A welded boom narrows toward its front, and this plate closes one flank of the narrowing part. Positions are from the boom's middle plane and, forward, from its foot pins.

The flank starts at the end of a heavy leg, 590 mm out and 780 mm forward, and runs straight to a collar plate, 200 mm out and 2156 mm forward. Top and bottom plates lie 360 mm apart and overhang the flank's outer line by 10 mm. Inner webs carry the sliding arm, so nothing bolts to this plate. The arm bears on two sets of pads inside the boom, centred 1560 and 2050 mm forward.

When the turret stalls with the head caught in rock, 23 kN acts sideways at the nose, 5.15 m forward of the foot pins. Stones strike the flank. Both flanks are alike, which makes 12 plates a year.

Sideways bending is the load that counts, and it is worst at the arm's rear pads. Ahead of the front pads the arm carries the moment alone, and between the two sets the boom takes it over. At the rear pads it is 23 × 3.59 = 83 kNm. The two flanks stand about 720 mm apart there, so each carries 115 kN, which is 120 kN along its slope. A 15 mm plate, 360 mm high, has 5,400 mm² and sees 22 MPa even if nothing else helps. Thinner would carry that too, but this plate is also the boom's skin against stones, and at 24 times its thickness in height it needs no stiffeners.

It is a plain rectangle of S355, 1420 × 360 mm, with no holes. The sloping run measures 1430 mm, so about 5 mm stays open at each end for the weld. I leave the ends square: at the leg, the slope of 16 degrees then opens a V to the outside by itself, with no bevel to cut. The 10 mm overhang above and below carries the long fillets. One plate fits left and right.

The part in build123d (millimetres):

```python
"""Boom side."""

from functools import cache
from build123d import *

BOOM_LOW = 5
BOOM_HIGH = 365
BOOM_WALL = 15
BOOM_H = BOOM_HIGH - BOOM_LOW
CUT = Mode.SUBTRACT


def holes(d, points, mode=CUT):
    with Locations(*points):
        Circle(d / 2, mode=mode)


def plate(w, h, t, d=0, points=()):
    """A rectangular plate about its middle, with holes of one size."""
    with BuildPart() as part:
        with BuildSketch():
            Rectangle(w, h)
            if points:
                holes(d, points)
        extrude(amount=t)
    return part.part


BOOM_SIDE_L = 1420


@cache
def make_boom_side():
    return plate(BOOM_SIDE_L, BOOM_H, BOOM_WALL)


result = make_boom_side()
```
